Seals the lid of a robot arm's joint, where drive electronics sit just behind it. Thirty a year.

The housing is a barrel, 118 mm across, cut off at 11 degrees from square and highest at 0 degrees. Sizes below are seen along the barrel's axis, from its centre.

- The room inside is 110 mm across. A lip on the lid, 109.4 mm across, reaches into it.
- Four M3 screws on a 104 mm circle, at 45 degrees and every 90 from there, stand in bosses of 4 mm radius that join the housing's wall.
- With the lid closed, the two faces are 0.8 mm apart.
- It must keep out splashes and wiped-on disinfectant, go in by hand and come out whole when the joint is opened for experiments.
- It may not stand out beyond the barrel.

A flat ring cut from 1 mm EPDM sheet closes this gap with a fifth of its thickness in squeeze. EPDM stands up to water and the usual disinfectants, and at thirty a year a laser needs no cutting die.

The face is slanted, so a round ring wouldn't fit. Along the slope everything is longer by 1/cos 11° = 1.019. The outside is therefore an ellipse, 118.2 x 116 mm, that lies 1 mm inside the barrel's edge until the lid is screwed down. The inside is drawn the same way round a 110.6 mm circle and clears the lid's lip by 0.6 mm. That leaves a sealing band about 2.7 mm wide.

The outside keeps that 1 mm back because rubber keeps its volume. Cut flush with the barrel, the band would be 3.7 mm wide and spread to 3.7 / 0.8 = 4.6 mm when closed. Half of that growth goes outward, so the ring would stand out beyond the barrel by nearly 0.5 mm. The 2.7 mm band spreads to 2.7 / 0.8 = 3.4 mm, about 0.35 mm a side, and stays about 0.65 mm within the barrel.

At each screw the ring swells into an eye of 4.8 mm radius with a 3.8 mm hole. The screws would otherwise pass inside the sealing line with nothing round them. The eyes also hold the ring in place while the lid goes on, and keep it in one piece when it comes off again.

The part in CadQuery (millimetres):

```python
"""Large lid gasket."""

from math import cos, radians, sin
import cadquery as cq

CLEAR = {2: 2.4, 2.5: 2.9, 3: 3.4, 4: 4.5, 5: 5.5, 6: 6.6, 8: 9, 10: 11, 12: 12.5}
GASKET_T = 1


class LARGE:
    """Base, shoulder and elbow joint. Z is the joint's axis, toward the lid; X is the axis of the side port."""
    R = 59  # barrel
    SLANT = 11
    LID_M, LID_PCR, LID_ANGLES, BOSS_R = 3, 52, (45, 135, 225, 315), 4
    ROOM_R = 55


def polar(r, angle):
    return r * cos(radians(angle)), r * sin(radians(angle))


def lid_gasket(j):
    stretch = 1 / cos(radians(j.SLANT))
    spots = [(x * stretch, y) for x, y in (polar(j.LID_PCR, a) for a in j.LID_ANGLES)]
    web = (
        cq.Sketch()
        .ellipse((j.R - 1) * stretch, j.R - 1)  # squeezed, it spreads outward but stays within the barrel
        .ellipse((j.ROOM_R + 0.3) * stretch, j.ROOM_R + 0.3, mode="s")
        .push(spots)
        .circle(j.BOSS_R + 0.8)
        .circle(CLEAR[j.LID_M] / 2 + 0.2, mode="s")
        .reset()
        .clean()
    )
    return cq.Workplane("XY").placeSketch(web).extrude(GASKET_T)


result = lid_gasket(LARGE)
```
